The fixed friction face of a motor's holding brake, clamped to the brake's magnet. Positions are x, y from the shaft line; angles start at x.

- Friction disc: radii 33 to 43.5 mm, pressed on with 607 N and dragging with 8.2 N m.
- Held by three M4 screws at radius 48 mm, at 30, 150 and 270 degrees, on 7 mm spacers.
- It also carries the brake's socket: a 4.8 mm neck passes through at (9.5, 47), and an M3 screw holds it at (19, 44).
- A 44 mm hub turns in the middle.
- The housing's wall is at radius 56 mm. Another socket stands 4.8 mm from the friction face, on the far side.
- The face must be flat: the brake's gap is 0.15 mm.
- Make 20,000 a year.

Three screws stand outside the friction disc, so the shape is a ring with ears. The ring runs from radius 28 to 47 mm, which covers the lining with 5 mm to spare inside and 3.5 mm outside. Each ear is rounded at 7 mm about a 4.5 mm hole and reaches 55 mm, 1 mm inside the wall.

A fourth, longer ear carries the socket, with a 5 mm hole for its neck and an M3 thread for its screw. That saves a bracket.

It is pierced and blanked from mild steel, then ground on both faces to 3.8 mm, which leaves 1 mm to the socket behind it. The grinding matters more than the outline, since any warp would eat into the 0.15 mm gap. The ground faces are masked when the rest is zinc plated.

The part in CadQuery (millimetres):

```python
"""Counter plate."""

import math
import cadquery as cq

CLEAR = {2: 2.4, 2.5: 2.9, 3: 3.4, 4: 4.5, 5: 5.5, 6: 6.6, 8: 9}
BRAKE_X = 9.5
COUNTER_T = 3.8
COUNTER_IN = 28
SPACER_R = 48
SPACER_ANGLE = 30
COUNTER_EAR = 55
LEAD_AT = (BRAKE_X, 47)
LEAD_HOLE = 5
LUG_AT = (19, 44)


def polar(radius, degrees):
    return radius * math.cos(math.radians(degrees)), radius * math.sin(math.radians(degrees))


def circle_of(radius, count, start=0):
    """Evenly spaced points on a circle."""
    return [polar(radius, start + 360 * k / count) for k in range(count)]


SPACER_PLACES = circle_of(SPACER_R, 3, SPACER_ANGLE)


def counter_blank():
    ear = COUNTER_EAR - SPACER_R
    dx, dy = LUG_AT[0] - LEAD_AT[0], LUG_AT[1] - LEAD_AT[1]
    ears = cq.Workplane("XY").pushPoints(SPACER_PLACES).circle(ear).extrude(COUNTER_T)
    socket = (  # for the socket
        cq.Workplane("XY")
        .center(LEAD_AT[0] + dx / 2, LEAD_AT[1] + dy / 2)
        .slot2D(math.hypot(dx, dy) + 2 * ear, 2 * ear, math.degrees(math.atan2(dy, dx)))
        .extrude(COUNTER_T)
    )
    return (
        cq.Workplane("XY")
        .circle(SPACER_R - 1)
        .extrude(COUNTER_T)
        .union(ears)
        .union(socket)
        .edges("|Z")
        .filter(
            lambda e: abs(math.hypot(e.Center().x, e.Center().y) - SPACER_R + 1) < 0.01
            and abs(e.Center().y) > 1
        )
        .fillet(5)
        .faces(">Z")
        .workplane(origin=(0, 0, COUNTER_T))
        .hole(2 * COUNTER_IN)
        .pushPoints(SPACER_PLACES)
        .hole(CLEAR[4])
        .pushPoints([LEAD_AT])
        .hole(LEAD_HOLE)
    )


result = (
    counter_blank()
    .faces(">Z")
    .workplane(origin=(0, 0, COUNTER_T))
    .pushPoints([LUG_AT])
    .hole(3)  # M3
)
```
